In two of a hub's three gears this pawl passes the drive outward; in the lowest gear it must be held out of its ratchet. There are two per hub, 40,000 a year.

It pivots on a 3 mm pin, 19.5 mm from the hub's axis, in a 5.6 mm wide slot that also holds a 1.4 mm spring. The ratchet has 18 notches in a bore of 22.85 mm radius. Their driving faces stand 9.6 mm from the pivot, on a line 76 degrees from the outward radius, raked 4 degrees. Peak thrust is 2.6 kN, all on the pin.

To disengage it, a sliding clutch arrives from the left. Its cone, 30 degrees to the axis, grows from 13.5 to 16 mm radius, and the 16 mm rim ends up 3 mm past the pawl's left face. By then the tip must clear the ratchet by 0.2 mm at least. While the pawl is engaged, the cone's small end must pass under it.

The pawl is a lever with two arms. The driving arm is 9.5 mm long, 0.1 mm short of the notch face, with a 1.8 mm tip raked 4 degrees to hold under load. It enters the ratchet by about 1.5 mm.

The other arm is a tail 2.4 mm wide, its round end centred 7 mm from the pivot, at 214 degrees to the driving arm. Engaged, it reaches in to 13.8 mm radius, so the cone's small end passes under it. The 16 mm rim lifts it by about 2 mm. This turns the pawl some 19 degrees and takes the tip about 1 mm clear, which leaves room for pin play and tolerances.

The tail's left edge is bevelled at 30 degrees over 1 mm, to match the cone. The 6.2 mm boss has a 3.1 mm hole and 1.55 mm of wall.

Flat faces and a bevel on one side only can be pressed, so the pawl is sintered steel, hardened and tumbled.

The model, in CadQuery:

```python
"""Ring pawl. The clutch lifts its bevelled tail in first gear, which draws the tip out of the ratchet."""

from math import asin, cos, degrees, radians, sin, tan
import cadquery as cq

PAWL_L = 9.5
PAWL_W = 4
PAWL_TIP = 1.8
PAWL_BOSS = 6.2
TIP_RAKE = 4
TAIL_L = 7
TAIL_W = 2.4
TAIL_ANGLE = 214
TAIL_BEVEL = 1
BEVEL_FLAT = 0.2
RING_PIN_HOLE = 3.1
CONE_ANGLE = 30


def polar(r, angle):
    return r * cos(radians(angle)), r * sin(radians(angle))


def pawl_arm(length, corner=0.4):
    """The tapered arm of a pawl, along +x from its pivot; the raked tip draws it into the teeth under load."""
    x, y = polar(PAWL_BOSS / 2, 90 - degrees(asin((PAWL_BOSS - PAWL_TIP) / 2 / length)))
    return (
        cq.Workplane("XY")
        .polyline([(x, y), (x, -y), (length - PAWL_TIP * tan(radians(TIP_RAKE)), -PAWL_TIP / 2), (length, PAWL_TIP / 2)])
        .close()
        .extrude(PAWL_W)
        .faces(">X")
        .edges("|Z")
        .fillet(corner)
    )


def pawl_tail(width, height, taper=0):
    return (
        cq.Workplane("XY", origin=(0, 0, TAIL_BEVEL))
        .center(*polar(TAIL_L / 2, TAIL_ANGLE))
        .slot2D(TAIL_L + width, width, TAIL_ANGLE)
        .extrude(height, taper=taper)
    )


result = (
    cq.Workplane("XY")
    .circle(PAWL_BOSS / 2)
    .extrude(PAWL_W)
    .union(pawl_arm(PAWL_L))
    .union(pawl_tail(TAIL_W, PAWL_W - TAIL_BEVEL))
    .union(pawl_tail(TAIL_W - 2 * BEVEL_FLAT, -TAIL_BEVEL, CONE_ANGLE))
    .faces("<Z")
    .workplane(origin=(0, 0, 0))
    .hole(RING_PIN_HOLE)
)
```
